- A 7-inch propeller for a quadcopter, turning anticlockwise seen from above.
- It must give 26 N of lift at 24,000 rpm from 0.37 N m at most.
- It sits on a flat face 13 mm across. A 5 mm threaded shaft stands 14.5 mm above that face. Around the face the motor's bell, 33.5 mm across, starts 0.6 mm lower and slopes to 3.9 mm lower at its rim.
- A lock nut 7 mm high, with an 11.5 mm flange, clamps it; friction alone drives it. The shaft's end must clear the nut.
- The next propeller's axis is 193 mm away. The side of the frame's nearest post is 95.7 mm from this propeller's axis.
- Crews change it in the field. It meets grass and grit, at -10 to 40 °C.
- Two to a craft, so 10,000 a year.

Three twisted blades at 10,000 a year call for injection moulding. PA6 with 30 % glass gives stiff blades that still take knocks.

The propeller is 178 mm across, which leaves 15 mm to its neighbour and 7 mm to the frame's post. Chords reach 20 mm at radius 23 mm. Blade thickness falls from 3.8 mm at the hub to 0.8 mm at the tip, so the mass stays inboard. The blades rise by 1.2 degrees: as they spin, their outward pull counters the bending by the lift. A 0.8 mm fillet eases each root.

The hub is 13.5 mm across and 7 mm high, so the shaft's end stands 0.5 mm above the nut. Three pockets in each face, 2.8 mm deep, leave walls of about 1.2 mm beside them once the bore is drilled. The hub does not cool evenly: behind each blade it stays solid, about 4 mm from bore to rim, and sets last. The gate must stay open until that is packed. The hub drafts 1 degree both ways from mid-height, where the mould parts.

The plastic enters through the bore, which is then drilled to 5.1 mm. No gate mark is left under the nut. The bore's lower mouth is countersunk to 6 mm.

CAD program (CadQuery, mm):

```python
"""Propeller CCW. Gated in its bore, which is drilled afterwards: nothing of the gate is left under the nut."""

from math import hypot, radians, sqrt, tan
import cadquery as cq

BLADES, HUB_D, HUB_H, PROP_BORE, DRAFT = 3, 13.5, 7, 5.1, 1
HUB_POCKET, HUB_POCKET_L, ROOT_FILLET, PROP_SINK_D = (3.8, 1.7), 2.8, 0.8, 6
CAMBER, CENTROID, CONING = 0.035, 0.44, 1.2
BLADE = [(3.5, 4.2, -4.2, 2, 4.2, 2), (7, 5.4, -5.6, 3.3, 3.8, 1.4), (10.5, 7, -7.4, 4.9, 3.3, 0.9), (15, 8.7, -8.9, 6.3, 2.8, 0.6),
         (23, 9.5, -9.5, 7, 2.3, 0.4), (33, 9.3, -8.9, 6.6, 1.9, 0.4), (45, 8.6, -7.8, 5, 1.6, 0.4), (57, 7.4, -6.7, 3.5, 1.4, 0.4),
         (69, 5.9, -5.5, 2.3, 1.2, 0.4), (79, 4.2, -4.5, 1.5, 1, 0.4), (85, 2.7, -3.9, 1.1, 0.9, 0.4), (88.8, 0, -3.4, 0.6, 0.8, 0.4)]


def blade_point(row, u, side):
    """At share u of the chord from the leading edge: the camber line (side 0), the back (1) or the face (-1). NACA four-digit thickness."""
    r, y0, y1, fall, thick, edge = row
    camber = fall * (CENTROID - u) + CAMBER * (y0 - y1) * (4 * u * (1 - u) - 0.8)
    fat = side and 10 * (0.2969 * sqrt(u) - 0.126 * u - 0.3516 * u ** 2 + 0.2843 * u ** 3 - 0.1036 * u ** 4)
    z = HUB_H / 2 + r * tan(radians(CONING)) + camber + side * ((thick - edge / 3) * fat + edge * u) / 2
    return cq.Vector(r, y0 + (y1 - y0) * u, z)


def blade_section(row):
    """One curve from the trailing edge over the back, round the nose and back along the face."""
    steps = [k / 7 for k in range(-7, 8)]
    skin = cq.Edge.makeSpline([blade_point(row, s * s, (s < 0) - (s > 0)) for s in steps], parameters=steps)
    return cq.Wire.assembleEdges([skin, cq.Edge.makeLine(skin.endPoint(), skin.startPoint())])


def on_hub(edge):
    """Whether an edge runs along the hub's outside."""
    points = [edge.positionAt(u) for u in (0, 0.5, 1)]
    return all(abs(hypot(p.x, p.y) - HUB_D / 2) < lean + 0.02 for p in points)


blade = cq.Workplane(obj=cq.Solid.makeLoft([blade_section(row) for row in BLADE]))
lean = HUB_H / 2 * tan(radians(DRAFT))

propeller = (
    cq.Workplane("XZ")
    .polyline([(0, 0), (HUB_D / 2 - lean, 0), (HUB_D / 2, HUB_H / 2), (HUB_D / 2 - lean, HUB_H), (0, HUB_H)])
    .close()
    .revolve(360, (0, 0, 0), (0, 1, 0))
    .rotate((0, 0, 0), (0, 0, 1), 60)
)
for k in range(BLADES):
    propeller = propeller.union(blade.rotate((0, 0, 0), (0, 0, 1), k * 360 / BLADES))
propeller = propeller.edges("%BSPLINE").filter(on_hub).fillet(ROOT_FILLET)

propeller = (
    propeller.copyWorkplane(cq.Workplane("YX"))
    .pushPoints([(0, 0)])
    .cskHole(PROP_BORE, PROP_SINK_D, 90)
)

pockets = (
    cq.Workplane("XY")
    .polarArray((HUB_D + PROP_BORE) / 4, 180 / BLADES, 360, BLADES)
    .slot2D(*HUB_POCKET, 90)
    .extrude(HUB_POCKET_L, taper=2 * DRAFT)
)
propeller = propeller.cut(pockets).cut(pockets.mirror("XY", (0, 0, HUB_H / 2)))

result = propeller
```
